The moving end of a cable chain has to be carried by a robot's head, and a motor is in the way. Datum: the motor's axis on the rear face of the head's upright plate. Left and right are as seen from in front of the machine.

The chain's end link sits level on its support, 68 mm behind the plate, 56 mm to the right and 7.8 mm below the axis. It is 22 mm wide across the chain, with one M3 hole in its middle.

The motor is 56.4 mm square and 56 mm long. A 48 mm round brake behind it ends 70 mm from the plate. On the right a cover's wall stands 1.3 mm from the motor. On the left the plate continues to 47.5 mm from the axis, with the cover's wall there too. Both walls end 52 mm behind the plate.

Chain and cables pull or weigh up to 10 N as the head runs sideways. 300 a year.

There is no room between motor and cover on the right, so the bracket starts on the left and goes round the back. A 15 mm wide strip runs rearward 31 to 46 mm left of the axis, nearly 3 mm clear of the motor. A 14 mm arm then crosses behind the brake with 2 mm to spare and ends in a pad under the chain's link.

All of that lies in one level plane, so a single bend is enough: a short leg turned down against the plate, held by two M3 screws. Laser-cut and bent 304 sheet needs no coating.

Thickness follows from the long arm. With 10 N at the pad, 87 mm from the strip, a 14 x 3 mm section sees 870 / 21 = 41 N/mm², far below yield. The outer corner is rounded to 15 mm, the inner ones to 4 mm. One 3.4 mm hole takes the link's screw.

The model, in build123d:

```python
"""Head chain bracket.

+x points to the front, +y to the right, +z up. The datum, the motor's axis on the plate's rear face, lies at (192, 9, 499).
"""

import math
from build123d import *

def grid(first, second):
    return [(a, b) for a in first for b in second]


def pair(middle, half):
    return (middle - half, middle + half)


CLEAR = {3: 3.4, 4: 4.5, 5: 5.5, 6: 6.6, 8: 9}
END_T = 2
COLUMN_TOP = 422
BEAM_TOP = COLUMN_TOP + END_T
HEAD_Y = 20
BACK_X = 192
COVER_REAR = 140
SHEET_T, BEND_R, SHELF_T, SHELF_BEND_R = 2, 2, 3, 4
LINK_PITCH = 18
X_CHAIN = dict(wide=22, high=15, turn=30, lower=16, upper=5, start=(124, -122, BEAM_TOP), way=(0, 1, 0))
X_BRACKET_Y, X_BRACKET_ARM, X_BRACKET_SCREWS = (-37, -22), (106, 120), grid([-30], (463, 473))  # the arm passes behind the brake
WAYS = {"+x": (1, 0, 0), "-x": (-1, 0, 0), "+y": (0, 1, 0), "-y": (0, -1, 0), "+z": (0, 0, 1), "-z": (0, 0, -1)}
DOWN = (Align.CENTER, Align.CENTER, Align.MAX)
CUT = Mode.SUBTRACT


def at(point, z, x=None):
    """A place at a point, with its own z and x along the ways named."""
    return Plane(point, x_dir=WAYS.get(x, x), z_dir=WAYS.get(z, z)).location


def on(way, level, spots):
    """Places on a face that looks along way; a spot gives the two other coordinates, in the order x, y, z."""
    k = "xyz".index(way[1])
    return [at((*spot[:k], level, *spot[k:]), way) for spot in spots]


def across(y):
    """The x-z sketch plane at y."""
    return Plane.XZ.offset(-y)


def chain_links(chain):
    """The place of each link's first pin, from the fixed end to the moving end."""
    place = at(chain["start"], "+z", chain["way"]) * Pos(0, 0, chain["high"] / 2)
    places = [place]
    for turn in [0] * (chain["lower"] - 1) + [chain["turn"]] * (180 // chain["turn"]) + [0] * (chain["upper"] - 1):
        place = place * Pos(LINK_PITCH, 0, 0) * Rot(0, -turn, 0)
        places.append(place)
    return places


def link_seat(chain, k):
    """The middle of the face by which a chain's first (0) or last (-1) link is screwed down."""
    return (chain_links(chain)[k] * Pos(LINK_PITCH / 2, 0, 0)).position - Vector(0, 0, chain["high"] / 2)


X_CHAIN_END = link_seat(X_CHAIN, -1) - Vector(0, HEAD_Y, 0)


def patch(us, vs, radius=0, mode=Mode.ADD):
    with Locations((sum(us) / 2, sum(vs) / 2)):
        if radius:
            RectangleRounded(abs(us[1] - us[0]), abs(vs[1] - vs[0]), radius, mode=mode)
        else:
            Rectangle(abs(us[1] - us[0]), abs(vs[1] - vs[0]), mode=mode)


def outline(*corners, mode=Mode.ADD):
    turn = sum(a[0] * b[1] - b[0] * a[1] for a, b in zip(corners, corners[1:] + corners[:1]))
    Polygon(*corners[:: 1 if turn > 0 else -1], align=None, mode=mode)


def round_off(sketch, corners, radius):
    fillet([sketch.vertices().sort_by_distance((*corner, 0))[0] for corner in corners], radius)


def holes(places, d, depth):
    with Locations(*places):
        Cylinder(d / 2, depth, align=DOWN, mode=CUT)


def angle_section(sketch, corner, legs, thick=SHEET_T, radius=BEND_R):
    """A sheet bent square: its outer corner, and the signed outer lengths of its level and its upright leg."""
    u, v = corner
    inner = (u + math.copysign(thick, legs[0]), v + math.copysign(thick, legs[1]))
    outline(corner, (u + legs[0], v), (u + legs[0], inner[1]), inner, (inner[0], v + legs[1]), (u, v + legs[1]))
    round_off(sketch, [corner], radius + thick)
    round_off(sketch, [inner], radius)


(left, right), (rear, front) = X_BRACKET_Y, X_BRACKET_ARM
pad = pair(X_CHAIN_END.Y, 6)
with BuildPart() as bracket:
    with BuildSketch(across(right)) as section:
        angle_section(section, (BACK_X, X_CHAIN_END.Z), (COVER_REAR - BACK_X, X_BRACKET_SCREWS[0][1] - 6 - X_CHAIN_END.Z), SHELF_T, SHELF_BEND_R)
    extrude(amount=right - left)
    with BuildSketch(Plane.XY.offset(X_CHAIN_END.Z)) as arm:
        patch((rear, COVER_REAR), X_BRACKET_Y)
        patch(X_BRACKET_ARM, (left, pad[1]))
        patch((rear, X_CHAIN_END.X + X_CHAIN["wide"] / 2), pad)
        round_off(arm, [(front, right), (front, pad[0])], 4)
        round_off(arm, [(rear, left)], 15)
    extrude(amount=-SHELF_T)
    holes(on("+x", BACK_X, X_BRACKET_SCREWS), CLEAR[3], SHELF_T)
    holes([at(X_CHAIN_END, "+z")], CLEAR[3], SHELF_T)

result = bracket.part
```
